The last gear of a valve actuator turns the output shaft.

- Torque: 40 N m rated, 55 N m at the start of up to 36,500 strokes of at most 330 degrees.
- Driving pinion: 13 teeth, module 1.25, 20 degrees, profile shift +0.3, 15.3 mm long, hardened, at 38.75 mm centre distance. Its teeth run from 0.3 mm in front of the rear face of the shaft's shoulder to 15 mm behind it. The ratio is 3.77.
- Shaft: ground seat 25.035 mm across and 19.5 mm long, between a 28 mm shoulder in front and a circlip behind. It has a key 8 mm wide that stands 3 mm proud.
- The joint must carry three times the peak torque by friction alone; the key is a safeguard.
- Room: a pocket of 33 mm radius, greased for life.
- One per actuator, 2,000 a year.

Centre distance and ratio give 49 teeth, with a shift of -0.3 to match the pinion. At 55 N m the teeth carry 55 / 0.0306 = 1,800 N. Over a 14 mm face the contact pressure is about 1,500 MPa, and 1,280 at the rated torque. Tempered steel would pit, so the wheel is 16MnCr5, turned, hobbed and case-hardened.

The teeth need 14 mm, but the grip needs the whole seat, so a 40 mm hub carries on for another 5.5 mm. With 0.035 mm of interference it presses on the shaft with about 88 MPa. With a dry friction of 0.12 it holds 0.12 x 88 x π x 25² x 19.5 / 2 = 202 N m. The keyway takes about a tenth of the surface, which leaves some 180 against the 165 asked. The bore is ground after hardening, because that fit depends on hundredths. A 0.8 mm radius joins hub and toothed disc.

The model, in build123d:

```python
"""Output wheel. The hub's rear face, at the circlip, lies on z = 0; +z points to the shaft's shoulder."""

import math
from collections import namedtuple
from build123d import *

LEAD_IN, EDGE_BREAK = 0.5, 0.3


def polar(centre, distance, angle):
    return centre[0] + distance * math.cos(math.radians(angle)), centre[1] + distance * math.sin(math.radians(angle))


Stage = namedtuple("Stage", "module wheel pinion heading face width")
STAGES = [Stage(1.25, 49, 13, 0, -15.5, 14),
          Stage(1, 54, 12, 148, -51, 8),
          Stage(0.6, 57, 12, 176, -60, 6),
          Stage(0.5, 64, 14, 241, -67, 4),
          Stage(0.5, 64, 14, 277, -72, 4)]
SHIFT = 0.3
BACKLASH = 0.05
PRESSURE_ANGLE = 20
WHEEL_BORES = [25, 11, 8, 5.5, 5.5]
Key = namedtuple("Key", "width height length in_shaft in_hub")
Clip = namedtuple("Clip", "groove_d groove_w thickness band lug")
Hub = namedtuple("Hub", "outside length interference key clip")
HUBS = [Hub(40, 19.5, 0.035, Key(8, 7, 18, 4, 3.3), Clip(23.9, 1.3, 1.2, 3, 4.4)),
        Hub(22, 20, 0.025, Key(4, 4, 18, 2.5, 1.8), Clip(10.5, 1.1, 1, 1.8, 3.3))]
SHAFT_ROOT_R = 0.8
FLAT = (Align.CENTER, Align.CENTER, Align.MIN)


def tip_d(module, teeth, shift):
    return module * (teeth + 2 + 2 * shift)


def level(z, sketch):
    return Pos(0, 0, z) * sketch


def toothed(module, teeth, shift):
    """Involute spur teeth with round roots, one tooth on +x."""
    alpha, pitch_r = math.radians(PRESSURE_ANGLE), module * teeth / 2
    base, tip = pitch_r * math.cos(alpha), tip_d(module, teeth, shift) / 2
    root = tip - 2.25 * module
    thickness = module * (math.pi / 2 + 2 * shift * math.tan(alpha)) - BACKLASH

    def half(r):
        roll = math.acos(min(base / r, 1))
        return math.degrees(thickness / (2 * pitch_r) + math.tan(alpha) - alpha - math.tan(roll) + roll)

    foot = root + 0.2 * module
    radii = [foot + (tip - foot) * k / 4 for k in range(5)]
    with BuildSketch() as gear:
        with BuildLine():
            for k in range(teeth):
                at, step = 360 * k / teeth, 360 / teeth
                rise, fall = ([polar((0, 0), r, at + way * half(r)) for r in radii] for way in (-1, 1))
                Spline(rise)
                ThreePointArc(rise[-1], polar((0, 0), tip, at), fall[-1])
                Spline(fall[::-1])
                ThreePointArc(fall[0], polar((0, 0), root, at + step / 2), polar((0, 0), foot, at + step - half(foot)))
        make_face()
    return gear.sketch


def edges_at(builder, z):
    return [edge for edge in builder.edges() if all(abs((edge @ t).Z - z) < 1e-3 for t in (0, 0.5, 1))]


def circles(builder, z, *diameters):
    return [edge for edge in edges_at(builder, z) if edge.geom_type == GeomType.CIRCLE and any(abs(2 * edge.radius - d) < 1e-3 for d in diameters)]


k = 0

stage, bore, hub = STAGES[k], WHEEL_BORES[k], HUBS[k] if k < len(HUBS) else None
length = hub.length if hub else stage.width
with BuildPart() as gear:
    extrude(level(length - stage.width, toothed(stage.module, stage.wheel, -SHIFT)), stage.width)
    if hub:
        Cylinder(hub.outside / 2, length, align=FLAT)
        chamfer(circles(gear, 0, hub.outside), LEAD_IN)
        fillet(circles(gear, length - stage.width, hub.outside), SHAFT_ROOT_R)
    Hole(bore / 2)
    chamfer(circles(gear, 0, bore) + circles(gear, length, bore), EDGE_BREAK)
    if hub:
        Box(bore / 2 + hub.key.in_hub, hub.key.width, length, align=(Align.MIN, Align.CENTER, Align.MIN), mode=Mode.SUBTRACT)

result = gear.part
```
